Roughly halfway up each end of an indoor stool, a rail ties the front leg to the rear one. It is the main brace when somebody on the stool is pushed forwards or backwards. Datum: middle of the rail, midway between the legs.

- The legs' facing sides are parallel, 127 mm either side of the middle and square to the rail.
- Each has a round-ended mortise, 32 mm high, 10 mm wide and 21.5 mm deep. Its centre plane lies 14 mm inside the leg's outer face, and its mouth is rounded to a 2 mm radius.
- The rail finishes flush with that outer face.
- Worst bending at each shoulder: 41 N·m, in the plane of the rail's height, reversing with the direction of the push.
- The air is that of heated rooms, 35 to 60% humidity.
- Yearly need: 4,000.

Bending at the shoulders governs, so the tenon uses the full height of the mortise, less 0.1 mm for glue. With its round edges it has a section modulus of about 1,390 mm³, and 41 N·m gives 30 MPa. Clear ash breaks near 100 MPa, which leaves room for a load that reverses. A 2 mm radius at the root softens the corner where a crack would start.

The tenon is 21 mm long, leaving 0.5 mm at the bottom of the mortise for glue. The glued cheeks are the part to prove by a rocking test.

A central tenon 14 mm inside a flush face makes the rail 28 mm thick. At 40 mm high it keeps a 4 mm shoulder above and below the tenon, and the shoulders bear on the leg as the joint tries to turn.

The ends are sawn square. A router cutter lying parallel to the rail then travels round each tenon: its side shapes the cheeks and round edges, its end cuts the shoulder, and its 2 mm corner radius leaves the root. The long edges are rounded 1.5 mm.

The model, in FreeCAD:

```python
"""Side stretcher."""

import FreeCAD as App
import Part
from FreeCAD import Vector

LEG_T = 28
FOOT_Y = 141  # middle of a foot
RAIL_H, RAIL_T = 40, LEG_T  # all rails are flush outside; the side rails lean with the legs
EDGE_R = 1.5  # on the rails
TENON_T = 10
TENON_WIDE, TENON_LONG = 32, 21  # takes most of a fore-and-aft shove
GLUE_PLAY = 0.1
ROOT_R = 2  # at a tenon's root and on the mortise's mouth, which leads it in
SIDE_SHOULDER = FOOT_Y - LEG_T / 2

rail = Part.makeBox(
    2 * SIDE_SHOULDER, RAIL_T, RAIL_H, Vector(-SIDE_SHOULDER, -RAIL_T / 2, -RAIL_H / 2)
)
rail = rail.makeFillet(EDGE_R, [e for e in rail.Edges if e.BoundBox.XLength > 1])

# One bar through the rail makes both tenons
end = SIDE_SHOULDER + TENON_LONG
r = (TENON_T - GLUE_PLAY) / 2
z = (TENON_WIDE - GLUE_PLAY) / 2 - r
outline = Part.Wire([
    Part.LineSegment(Vector(-end, r, -z), Vector(-end, r, z)).toShape(),
    Part.Arc(Vector(-end, r, z), Vector(-end, 0, z + r), Vector(-end, -r, z)).toShape(),
    Part.LineSegment(Vector(-end, -r, z), Vector(-end, -r, -z)).toShape(),
    Part.Arc(Vector(-end, -r, -z), Vector(-end, 0, -z - r), Vector(-end, r, -z)).toShape(),
])
tenons = Part.Face(outline).extrude(Vector(2 * end, 0, 0))

# Where the tenons meet the shoulders
corner = (SIDE_SHOULDER + 1, TENON_T / 2 + 1, TENON_WIDE / 2 + 1)
joint_box = App.BoundBox(*[-c for c in corner], *corner)

result = rail.fuse(tenons).removeSplitter()
joint_edges = [e for e in result.Edges if joint_box.isInside(e.BoundBox)]
result = result.makeFillet(ROOT_R, joint_edges)
Part.show(result)
```
